Design the mount that hangs a belt motor under the top plate of a lab gantry. The shaft points up at the plate. Origin on the shaft's axis, mm.
- Motor: NEMA 23, 56.4 square, pilot 38.1 x 1.6, four fixing holes on a 47.14 square, 6.35 shaft.
- The pulley's flanges are 23 across. Its belt runs centred 20.5 above the motor's face.
- The belt must run centred 14.5 below the plate, level with its idler. It leaves toward the front, 20.7 wide over both strands.
- The plate has two 5.5 holes, 21.5 to the left and right of the axis, for M5 screws from above.
- Belt pull: an estimated 95 N at most.
- The belt's moving clamp comes within 40 in front of the axis.
- Indoors, 15 to 35 °C; 150 a year.

The belt's level sets the height: 20.5 from motor to belt plus 14.5 from belt to plate makes 35. At 150 a year the block is milled from aluminium 6061-T6 plate.

It is a 58 mm square with a channel 28 wide cut through it, open to the plate. The pulley's flanges have 2.5 to each wall, and the belt leaves through the open end.

The floor is 6 thick, with a 38.2 recess, 2 deep, that centres the motor by its pilot. The walls are 15 thick and stand over the motor's fixing holes, so the M4 threads can run 10 deep although the floor is only 6.

Two M5 threads in the walls' tops hold the block to the plate. The belt tips it with 95 x 14.5 = 1,380 N mm. Over the 29 from the screws to the block's edge that is 48 N, so two screws are enough.

The part in OpenSCAD (millimetres):

```openscad
// Motor block. The motor's face is on z = 0, the plate is above, and x points to the front.

$fn = 96;
eps = 0.01;

PLATE = 10;
MOTOR_PITCH = 47.14;  // NEMA 23: screw pitch
MOTOR_PILOT = 38.1;   // NEMA 23: pilot
MOTOR_WALL = 6;
MOTOR_BLOCK_H = 35;

SIDE = 58;
CORNER_R = 3;
CHANNEL = 28;
PASSAGE = 16;

MOTOR_SCREW = 4;
BLOCK_SCREW = 5;
BLOCK_SCREW_PITCH = 43;
BLOCK_SCREW_DEPTH = 11;


// A block on z = 0, with its upright corners rounded.
module slab(x, y, h, radius) {
    linear_extrude(h)
        offset(radius)
            square([x - 2 * radius, y - 2 * radius], center = true);
}

// NEMA 23: a recess for the pilot, a way through, and four threads.
module motor_seat(passage, thickness) {
    translate([0, 0, -eps]) {
        cylinder(d = MOTOR_PILOT + 0.1, h = 2 + eps);
        cylinder(d = passage, h = thickness + 2 * eps);
        for (x = [-1, 1], y = [-1, 1])
            translate([x * MOTOR_PITCH / 2, y * MOTOR_PITCH / 2, 0])
                cylinder(d = MOTOR_SCREW, h = PLATE + eps);
    }
}

module block() {
    difference() {
        slab(SIDE, SIDE, MOTOR_BLOCK_H, CORNER_R);

        translate([-SIDE / 2 - 1, -CHANNEL / 2, MOTOR_WALL])
            cube([SIDE + 2, CHANNEL, MOTOR_BLOCK_H - MOTOR_WALL + 1]);

        motor_seat(PASSAGE, MOTOR_WALL);

        for (y = [-1, 1])
            translate([0, y * BLOCK_SCREW_PITCH / 2, MOTOR_BLOCK_H - BLOCK_SCREW_DEPTH])
                cylinder(d = BLOCK_SCREW, h = BLOCK_SCREW_DEPTH + eps);
    }
}

block();
```
